Two of these carry the hinge of a slewing jib beside a column, one below and one above, with 680 mm between their facing sides. From the hinge axis, the column's centre is 280 mm away on its diagonal; the column is 250 mm square with 15 mm corner radii. A 30 mm pin with a flange enters from the outer side and is held by two M8 screws 25 mm either side of the axis; its bush pushes sideways with 10 kN, centred 11 mm beyond the inner face, and the lower plate also bears 2.1 kN of weight. Yearly need: 120, for indoor use.

The load passes from a pin to a column corner, so I use one flat S355 plate with a 90° notch. The notch has the column's 15 mm radius and lies against about 211 mm of each flat face, giving long welds on two sides.

Thickness comes mainly from the pin seat. With 20 mm, mean bearing pressure is 10 kN / (30 × 20) = 16.7 MPa. The bush pushes 21 mm from mid-plate, so without help from the pin's flange the inner edge of the seat sees 16.7 × (1 + 6 × 21 / 20) = 122 MPa, about a third of the steel's yield. The M8 screws get plenty of thread. At the column's corner the plate is about 250 mm wide. Weight and the pin's offset together bend it by some 0.44 kNm there, or 26 MPa.

The outline is laser-cut. Welding would pull two finished bores out of line, so both pin seats are bored together once the plates are on the column. A lead-in on the outer side guides the pin. Both faces have a 0.4 mm chamfer.

CAD program (CadQuery, mm):

```python
"""Console plate."""

import math
import cadquery as cq

EDGE_BREAK = 0.4  # on the open cut edges of pieces too large to tumble
COLUMN_W = 250
COLUMN_R = 15
COLUMN_OFFSET = 280
CONSOLE_T = 20
CONSOLE_NOSE = 72
CONSOLE_GRIP = 160
PIVOT_D = 30
PIVOT_SCREWS = [(-25, 0), (25, 0)]

notch = COLUMN_OFFSET - COLUMN_W / math.sqrt(2)
half = [
    (CONSOLE_NOSE, -CONSOLE_NOSE),
    (CONSOLE_GRIP + 10, notch + CONSOLE_GRIP - 10),
    (CONSOLE_GRIP, notch + CONSOLE_GRIP),
]

console = (
    cq.Workplane("XY")
    .polyline([*half, (0, notch), *[(-x, y) for x, y in half[::-1]]])
    .close()
    .extrude(CONSOLE_T)
)
console = console.edges("|Z").edges("<Y").fillet(25)
console = console.edges("|Z").edges("<X or >X").fillet(5)
console = (
    console.edges("|Z")
    .edges(cq.selectors.NearestToPointSelector((0, notch, CONSOLE_T / 2)))
    .fillet(COLUMN_R)
)
console = console.faces("<Z or >Z").edges().chamfer(EDGE_BREAK)

# pivot seat with its lead-in, and the pivot screws
console = (
    console.faces(">Z")
    .workplane(origin=(0, 0, CONSOLE_T))
    .cskHole(PIVOT_D, PIVOT_D + 2 * 0.5, 90)
    .pushPoints(PIVOT_SCREWS)
    .hole(8)
)

result = console
```
